Mud thrown up by a rubber track must not reach the cargo deck above it. This cover closes the space between the hull's left side and the outer skirt. Distances run back from the hull's front face, out from its side and down from the underside of the skirt's top tabs.

The hull is 1,252 mm long and offers M6 threads 18 mm down, at 157, 477, 727 and 1,155 mm back. The skirt hangs on M8 screws at 57 and 729 mm back, 340 mm out. The skirt's face is 380 mm out, in 3 mm sheet. From 508 to 709 mm back it has no tabs, and its edge dips to 25 mm down. Its top edge falls from 15 mm down at 810 mm back to 126 mm down at 1,189 mm back. From that edge a flange leans inward and up; its inner edge runs from 356 mm out and 8 mm down at 819 mm back to 284 mm out and 121 mm down at 1,301 mm back. The track is 180 mm wide, centred 155 mm out, and its highest tread passes 20 mm down. Crews remove the cover from outside to change a track. We need 150 a year.

Only 20 mm separates the tread from the skirt's tabs, so the cover has to be thin and flat there. I use 2 mm 5052-H32, laser-cut and folded, which leaves 18 mm to the tread.

The top reaches 356 mm out, past the skirt's screws, and has two 10.5 mm holes for pressed-in M8 nuts. It also runs 28 mm ahead of the hull's front. A 33 mm flange lies against the hull's side with four 6.6 mm holes, so every screw is driven from outside.

Towards the rear the skirt's edge drops away and would leave a gap. There the top narrows to 283 mm out and folds down into an apron, whose lower edge slopes down with the skirt's. The apron would hide the last hull screw, so it has a 12 mm hole in line with it for the driver.

An apron parallel to the hull wouldn't close that gap. Starting 897 mm back, it would stand 61 mm inside the skirt's flange at its front end and 9 mm at its rear, and ahead of it, from 800 mm back, an opening up to 70 mm wide would have no apron at all, so mud could fly straight up to the deck. So the top's edge follows the flange, straight from 350 mm out at 826 mm back to 283 mm out at its rear end, 1,249 mm back. The apron is folded along that edge from 830 mm back, where it hangs 43 mm down. That leaves 5 to 9 mm to the flange's inner edge, and about 1 mm less at the flange's underside.

The skirt's tabs end 800 mm back, just ahead of the flange, and the apron alone would leave a hole there. A tongue of the top, from 804 to 826 mm back, reaches 372 mm out and covers it. It lies 6 mm above the flange's corner, so the skirt still slides on from outside.

There would be a second opening where the skirt has no tabs: a top 356 mm out stops 21 mm short of the skirt's inside, with nothing hanging down behind the skirt's edge. So from 512 to 705 mm back the top reaches 372 mm out and folds down there to 35 mm down, 10 mm below the skirt's edge. That leaves 5 mm to the skirt.

The model, in build123d:

```python
"""Left fender, drawn where it sits on the vehicle, with +X to the rear and Z up. The hull's front face is at x = -597,
its left side at y = -320 and the underside of the skirt's tabs at z = 545. It is built as the right fender and mirrored at the end."""

import math
from collections import defaultdict
from build123d import *

X, Y, Z = Vector(1, 0, 0), Vector(0, 1, 0), Vector(0, 0, 1)
SHEET = 3
BEND_R = 4
CLEAR = {3: 3.4, 4: 4.5, 5: 5.5, 6: 6.6, 8: 9, 10: 11, 12: 13.5}
CLINCH = {5: (6.4, 8.7, 2), 6: (8.7, 11, 4), 8: (10.5, 12.7, 5.5)}  # hole, body, height
SKIRT_SHOULDER_X = 213
SKIRT_FOLD_X = 592
SKIRT_TOP_SCREWS, SKIRT_TOP_SCREW_Y = (-540, 132), 660
NOSE_PLATE_X = -600
POST_FRONT = 655
HULL_FRONT = NOSE_PLATE_X + SHEET
HULL_REAR = POST_FRONT
HULL_Y = 320
FENDER_T = 2
FENDER_Z, FENDER_Y, FENDER_LIP_X, APRON_X, APRON_Y, APRON_Z = 545, 676, -625, 233, 603, 425
GUARD_X, GUARD_Y, GUARD_Z = (-85, 108), 692, 510  # hangs behind the skirt's edge where it has no tabs
TONGUE_X = (207, 229)  # covers the hole between the skirt's tabs and its flange
FENDER_SCREWS, FENDER_SCREW_Z, KEY_HOLE = (-440, -120, 130, 558), 527, 12


def facing(at, way, x=None):
    """A place whose z points along way."""
    way = Vector(way)
    return Plane(Vector(at), x_dir=x or (X if abs(way.X) < 1e-6 else Z.cross(way)), z_dir=way).location


def drill(d, way, points, depth=2 * SHEET):
    with Locations(*[facing(p, way) for p in points]):
        Hole(d / 2, depth)


def sides_of(ring):
    return list(zip(ring, ring[1:] + ring[:1]))


def area_normal(ring):
    return sum((a.cross(b) for a, b in sides_of(ring)), Vector()).normalized()


def shared_edge(one, other):
    for i, (a, b) in enumerate(sides_of(one)):
        way = (b - a).normalized()
        for j, ends in enumerate(sides_of(other)):
            low, high = sorted((p - a).dot(way) for p in ends)
            if all((p - a).cross(way).length < 1e-4 for p in ends) and min(high, (b - a).length) - max(low, 0) > 1:
                return i, j, (ends[1] - ends[0]).dot(way) > 0


def folded(out, *faces, t=SHEET, r=BEND_R, corner=3):
    """Sheet-metal feature: a base face that looks along out, then its flanges, each by the sharp corners of its outer side.
    A flange is bent from the first face that it shares an edge with; any other shared edge is left open as a seam."""
    rings = [[Vector(p) for p in face] for face in faces]
    if area_normal(rings[0]).dot(out) < 0:
        rings[0].reverse()
    setback, bends = defaultdict(float), []
    for k, ring in enumerate(rings[1:], 1):
        for count, p in enumerate(p for p in range(k) if shared_edge(rings[p], ring)):
            if not count and shared_edge(rings[p], ring)[2]:
                ring.reverse()
            i, j, _ = shared_edge(rings[p], ring)
            (a, b), n, m = sides_of(rings[p])[i], area_normal(rings[p]), area_normal(ring)
            angle = math.atan2(n.cross(m).dot((b - a).normalized()), n.dot(m))
            setback[p, i] = setback[k, j] = (t + 0.5 if count else r + t * (angle > 0)) * math.tan(abs(angle) / 2)
            if not count:
                bends.append((p, i, k, j, angle))
    flats, solids = [], []
    for k, ring in enumerate(rings):
        n, ways = area_normal(ring), [(b - a).normalized() for a, b in sides_of(ring)]
        backs = [setback[k, i] for i in range(len(ring))]
        flats.append([p + (ways[i] * backs[i - 1] - ways[i - 1] * backs[i]) / ways[i - 1].cross(ways[i]).dot(n) for i, p in enumerate(ring)])
        face = Face(Wire.make_polygon(flats[k]))
        free = [v for v in face.vertices() if any((Vector(v) - p).length < 1e-6 for p in ring)]
        solids.append(Solid.extrude(face.fillet_2d(corner, free) if corner and free else face, n * -t))
    for p, i, k, j, angle in bends:
        (a, b), n = sides_of(flats[p])[i], area_normal(rings[p])
        way = (b - a).normalized()
        low, high = sorted((q - a).dot(way) for q in sides_of(flats[k])[j])
        start, end = a + way * max(low, 0), a + way * min(high, (b - a).length)
        axis = Axis(a - n * (r + t), way) if angle > 0 else Axis(a + n * r, -way)
        solids.append(Solid.revolve(Face(Wire.make_polygon([start, end, end - n * t, start - n * t])), math.degrees(abs(angle)), axis))
    add(solids[0].fuse(*solids[1:], tol=1e-4))


def at_y(y, points):
    return [(x, y, z) for x, z in points]


def at_z(z, points):
    return [(x, y, z) for x, y in points]


def make_right_fender():
    front, rear, skirt_end = HULL_FRONT + 1, HULL_REAR - 3, SKIRT_SHOULDER_X - 20

    def on_apron(x, z):
        """A point on the apron's outer side, which follows the skirt's flange."""
        return x, FENDER_Y + (APRON_Y - FENDER_Y) * (x - skirt_end) / (rear - skirt_end), z

    top = [(FENDER_LIP_X, HULL_Y, FENDER_Z), (rear, HULL_Y, FENDER_Z), on_apron(rear, FENDER_Z), on_apron(TONGUE_X[1], FENDER_Z)]
    top += at_z(FENDER_Z, [(TONGUE_X[1], GUARD_Y), (TONGUE_X[0], GUARD_Y), (TONGUE_X[0], FENDER_Y),
                           (GUARD_X[1], FENDER_Y), (GUARD_X[1], GUARD_Y), (GUARD_X[0], GUARD_Y), (GUARD_X[0], FENDER_Y),
                           (FENDER_LIP_X, FENDER_Y)])
    root = at_y(HULL_Y, [(front, FENDER_Z), (rear, FENDER_Z), (rear, FENDER_SCREW_Z - 15), (front, FENDER_SCREW_Z - 15)])
    apron = [on_apron(x, z) for x, z in ((APRON_X, FENDER_Z), (rear, FENDER_Z), (rear, APRON_Z), (SKIRT_FOLD_X - 60, APRON_Z),
                                         (APRON_X, APRON_Z + 77))]
    guard = at_y(GUARD_Y, [(GUARD_X[0], FENDER_Z), (GUARD_X[1], FENDER_Z), (GUARD_X[1], GUARD_Z), (GUARD_X[0], GUARD_Z)])
    with BuildPart() as fender:
        folded(Z, top, root, apron, guard, t=FENDER_T, r=3)
        drill(CLEAR[6], Y, [(x, HULL_Y, FENDER_SCREW_Z) for x in FENDER_SCREWS])
        drill(KEY_HOLE, Y, [on_apron(FENDER_SCREWS[-1], FENDER_SCREW_Z)])  # lets a driver through to the last screw
        drill(CLINCH[8][0], Z, [(x, SKIRT_TOP_SCREW_Y, FENDER_Z) for x in SKIRT_TOP_SCREWS])
    return fender.part


part = make_right_fender()

with BuildPart() as piece:
    add(part)
    mirror(about=Plane.XZ, mode=Mode.REPLACE)

result = piece.part
```
